We need a cover for the electronics of a 30 g stunt quadcopter, which also lands on it upside down from up to 1.5 m. Keep it under 2 g. Datum: ground z = 0 at the centre, nose toward −y; mm.

- Frame pegs: 1.8 diameter at y 1.7, z 27.6, shoulders at x ±13.9, tips at ±15.2.
- Four arms leave on the diagonals. At 20 from the centre they are 5.3 wide with tops at z 28.5; motor leads rise beside them.
- Board: x ±11.3, y −15 to 18, top z 31.2, with a narrow tail to y 23.4. Wiring reaches z 38 near the middle.
- Battery: 20 wide, top z 24, slides out toward +y.
- Rotors: 48.4 circles at (±38.9, ±38.9), hub tops z 33.3; guard bars outside them reach z 36.3. All rotors must turn freely when it lies on its back.

Yearly need: 50,000.

Under 2 g for a cover this size means a very thin skin, so I vacuum form it from tough polycarbonate, 0.35 mm thick. The long sides lean about 4° to leave the form. Creases, shoulder pods and a fin stiffen the skin.

The roof reaches z = 41.5, 5.2 mm above the guard bars. On its back the craft rests on the roof and two bars, clear of the rotors.

Two 2.0 mm holes spring over the 1.8 mm pegs, so the cover comes off without tools. Hoods over the arms make room for the rising leads. The arm notches are 5.8 mm wide and reach z = 28.8, which leaves about 0.25 mm on each side of an arm. Their corners have a 0.76 mm radius, because a sharp corner would start a crack.

At the tail the rim would block the battery, so a notch 21.4 mm wide opens it up to z = 25.4.

The part in CadQuery (millimetres):

```python
"""Canopy."""

import math
import cadquery as cq

PEG_Y = 1.7
PEG_Z = 27.6
RIM_Z, SKIN, CANOPY_DRAFT = 23.4, 0.35, 4
LEDGE_ROWS = [(-29.1, 1.4, 24.5, 0.9, 24.9, 25), (-28.5, 2.7, 24.6, 2, 25.1, 25.2), (-27.2, 4.3, 24.8, 3.5, 25.3, 25.5), (-24.8, 6.5, 25.3, 5.6, 25.9, 26.1),
              (-21.8, 8.7, 26.1, 7.7, 26.7, 27), (-18.6, 10.6, 27, 9.6, 27.6, 27.9), (-15.4, 12.2, 27.8, 11.1, 28.4, 28.8)]  # a lip round the nose
NOSE_ROWS = [(-28.3, 1.2, 25.4, 0.8, 25.8, 25.9), (-27.7, 2.4, 25.6, 1.7, 26.2, 26.5), (-26.4, 3.9, 25.8, 2.8, 26.8, 27.6), (-24.4, 5.8, 26.3, 4.4, 27.5, 29.3),
             (-20.8, 8.4, 27.5, 7, 29.2, 31.7), (-16, 11.2, 29, 9.6, 31.5, 34.4), (-10, 13.8, 30.6, 11.4, 33.5, 36.6),
             (-4, 14.6, 31.4, 11.9, 34.9, 37.4), (2, 14.7, 31.3, 11, 35.7, 37.5), (9, 14.5, 31, 9.6, 33, 35.2)]
INTAKE_ROWS = [(2.4, 10.6, 36.2, 9.2, 37.5, 38.4), (7.6, 15.4, 34.2, 13.5, 36.1, 39)]
POD_ROWS = [INTAKE_ROWS[-1], (12.5, 15.3, 33.9, 13.1, 36.1, 38.6), (17.5, 14.2, 32.4, 11.8, 35.1, 36.8), (21.5, 12.2, 29.8, 9.4, 32.4, 33.8),
            (25, 9.2, 27.8, 6.6, 29.8, 31.2), (27.6, 6, 26.8, 4, 28.2, 29.2), (29, 3.2, 26.4, 2, 27.3, 27.7)]
ROOF_ROWS = [(-8, 12, 36.8, 4.6, 41.2, 41.5), (-2, 11.8, 37.2, 4.2, 41.2, 41.5), (4, 10.8, 37.4, 3.8, 41, 41.3),
             (10, 7.8, 37.6, 3, 40.6, 40.9), (16, 5.8, 36.2, 2.2, 39.4, 39.7), (21.5, 5.2, 33.2, 2.4, 36.7, 37), (25, 4.6, 30.4, 2.3, 34, 34.3),
             (27.4, 3.2, 28, 1.7, 28.9, 29.1)]
ROOF_LOW, COCKPIT_LOW = 27, 34.4  # where the roof's body ends inside the pods and the nose
VISOR_FOOT, VISOR_Z, VISOR_RAKE = [(0, -7.6), (3.3, -6.9), (7.6, -3.7), (12.6, 1.2)], 36, 0.9  # rake: mm aft for each mm up
FIN = [(12, 39.2), (19, 39.4), (24.3, 40.3), (25.3, 39.7), (27.7, 27)]
FIN_TOP_W, FIN_LEAN, FIN_ROUND = 1.7, 5, 0.6
HOODS = [((14.3, -14.5), -24, 10, 30, 10), ((15.6, 15.9), 18, 10.4, 30.5, -14)]
HOOD_DEEP, HOOD_ROUND = 7, 1
ARM_NOTCH, ARM_NOTCH_W, ARM_NOTCH_TOP, NOTCH_ROUND = (17, 26), 5.8, 28.8, 0.76  # round corners start no crack
TAIL_NOTCH, TAIL_NOTCH_W, TAIL_NOTCH_TOP = (21, 33), 21.4, 25.4  # the cell slides out here
PEG_HOLE = 2


def slope(degrees):
    return math.tan(math.radians(degrees))


def turned(shape, degrees):
    return shape.rotate((0, 0, 0), (0, 0, 1), degrees)


def four(shape):
    """A shape of the arm along +x, on all four arms, mirrored about both centre lines."""
    left = turned(shape, 45)
    right = left.mirror("YZ")
    return [left, right, turned(left, 180), turned(right, 180)]


def canopy_section(row, inset, low, blend):
    """Across the canopy: a drafted wall, a shoulder and a crowned top that meets its mirror at the crest."""
    y, half, eave, shoulder_x, shoulder_z, crest = row
    foot = cq.Vector(half - inset + (RIM_Z - low) * slope(CANOPY_DRAFT), y, low)
    knee = cq.Vector(half - inset - (eave - RIM_Z) * slope(CANOPY_DRAFT), y, eave - 0.4 * inset)
    shoulder = cq.Vector(shoulder_x - 0.55 * inset, y, shoulder_z - inset)
    top = cq.Vector(0, y, crest - 1.15 * inset)
    crown = cq.Vector(shoulder.x / 2, y, top.z - (top.z - shoulder.z) / 4)
    bend = (shoulder - knee) * blend
    under = knee - (knee - foot).normalized() * bend.Length
    over = shoulder + (crown - shoulder).normalized() * min(bend.Length * 1.4, (crown - shoulder).Length / 2)
    side = [cq.Edge.makeLine(foot, under), cq.Edge.makeBezier([under, knee, knee + bend]), cq.Edge.makeLine(knee + bend, shoulder - bend),
            cq.Edge.makeBezier([shoulder - bend, shoulder, over]), cq.Edge.makeBezier([over, crown, top])]
    floor = cq.Edge.makeLine(cq.Vector(-foot.x, y, low), foot)
    return cq.Wire.assembleEdges([*side, *[edge.mirror("YZ") for edge in side[::-1]], floor])


def canopy_loft(rows, inset, low, blend, closed=(True, True)):
    """A body through rows; where an end is closed, the inside stops short of it."""
    rows = [(rows[0][0] + inset * closed[0], *rows[0][1:]), *rows[1:-1], (rows[-1][0] - inset * closed[1], *rows[-1][1:])]
    return cq.Workplane(obj=cq.Solid.makeLoft([canopy_section(row, inset, low, blend) for row in rows]))


def cockpit(inset):
    """The roof and spine, cut off in front by the raked facets of the visor."""
    outlines = []
    for z in (22, 43):
        aft = (z - VISOR_Z) * VISOR_RAKE + inset * 1.5
        side = [(x, y + aft) for x, y in VISOR_FOOT] + [(16, 6 + aft), (16, 40)]
        points = side + [(-x, y) for x, y in side[:0:-1]]
        outlines.append(cq.Wire.makePolygon([cq.Vector(x, y, z) for x, y in points], close=True))
    visor = cq.Workplane(obj=cq.Solid.makeLoft(outlines, True))
    rows = [(y, half + (eave - RIM_Z) * slope(CANOPY_DRAFT), eave, *rest) for y, half, eave, *rest in ROOF_ROWS]
    below = cq.Workplane("XY", origin=(0, ROOF_ROWS[0][0], 0)).box(40, 24, COCKPIT_LOW - inset, centered=(True, True, False))
    return canopy_loft(rows, inset, ROOF_LOW - inset, 0.1).intersect(visor).cut(below)


def fin(inset):
    top, low = FIN[2][1], FIN[-1][1]
    foot, head = (FIN_TOP_W / 2 - inset + (top - z) * slope(FIN_LEAN) for z in (low, top + 2))
    lean = (
        cq.Workplane("XZ", origin=(0, 40, 0))
        .polyline([(-foot, low - inset), (foot, low - inset), (head, top + 2), (-head, top + 2)])
        .close()
        .extrude(80)
    )
    return (
        cq.Workplane("YZ", origin=(-5, 0, 0))
        .moveTo(*FIN[0])
        .threePointArc(FIN[1], FIN[2])
        .lineTo(*FIN[3])
        .lineTo(*FIN[4])
        .lineTo(FIN[0][0], low)
        .close()
        .offset2D(FIN_ROUND + 0.2 - inset)
        .extrude(10)
        .intersect(lean)
        .edges()
        .filter(lambda edge: abs(edge.Center().x) > 0.1 and edge.Center().z > low + 2)
        .fillet(FIN_ROUND - inset)
    )


def hood(row, inset):
    (x, y), facing, width, height, tilt = row
    roof = (
        cq.Location((0, 0, height + 0.6 - RIM_Z - inset))
        * cq.Location((0, 0, 0), (1, 0, 0), tilt)
        * cq.Location((0, 0, 0), (0, 1, 0), 10)
    )
    above = cq.Workplane("XY").box(40, 40, 20, centered=(True, True, False)).val().moved(roof)
    block = (
        cq.Workplane("XY", origin=(0, 0, -2))
        .rect(HOOD_DEEP + 0.3 - 2 * inset, width + 0.3 - 2 * inset)
        .extrude(14, taper=CANOPY_DRAFT + 1)
        .cut(cq.Workplane(obj=above))
        .edges("not <Z")
        .fillet(HOOD_ROUND - inset)
    )
    return turned(block.translate((-HOOD_DEEP / 2, 0, 0)), facing).translate((x, y, RIM_Z))


def canopy_form(inset, low):
    """The canopy as one solid down to low: its outside, or with an inset its inside."""
    hoods = [hood(row, inset) for row in HOODS]
    parts = [canopy_loft(LEDGE_ROWS, inset, RIM_Z - 1.5, 0.35, (True, False)),
             canopy_loft(INTAKE_ROWS, inset, RIM_Z - 1.6, 0.35, (True, False)),
             canopy_loft(POD_ROWS, inset, RIM_Z - 1.6, 0.35, (False, True)), cockpit(inset), fin(inset), *hoods, *[h.mirror("YZ") for h in hoods]]
    form = canopy_loft(NOSE_ROWS, inset, RIM_Z - 1.3, 0.18)
    for part in parts:
        form = form.union(part)
    return form.cut(cq.Workplane("XY", origin=(0, 0, low - 10)).box(100, 100, 10, centered=(True, True, False)))


def notch(start, end, wide, top):
    """Through the canopy's skirt, along +x."""
    return (
        cq.Workplane("XY", origin=(start, 0, 0))
        .box(end - start, wide, top, centered=(False, True, False))
        .edges("|X")
        .fillet(NOTCH_ROUND)
    )


outside, inside = canopy_form(0, RIM_Z), canopy_form(SKIN, RIM_Z - 1)
notches = [*four(notch(*ARM_NOTCH, ARM_NOTCH_W, ARM_NOTCH_TOP)), turned(notch(*TAIL_NOTCH, TAIL_NOTCH_W, TAIL_NOTCH_TOP), 90)]
canopy = outside.cut(inside)
for cutter in notches:
    canopy = canopy.cut(cutter)
peg = cq.Workplane("YZ", origin=(-20, 0, 0)).center(PEG_Y, PEG_Z).circle(PEG_HOLE / 2).extrude(40)

result = canopy.cut(peg)
```
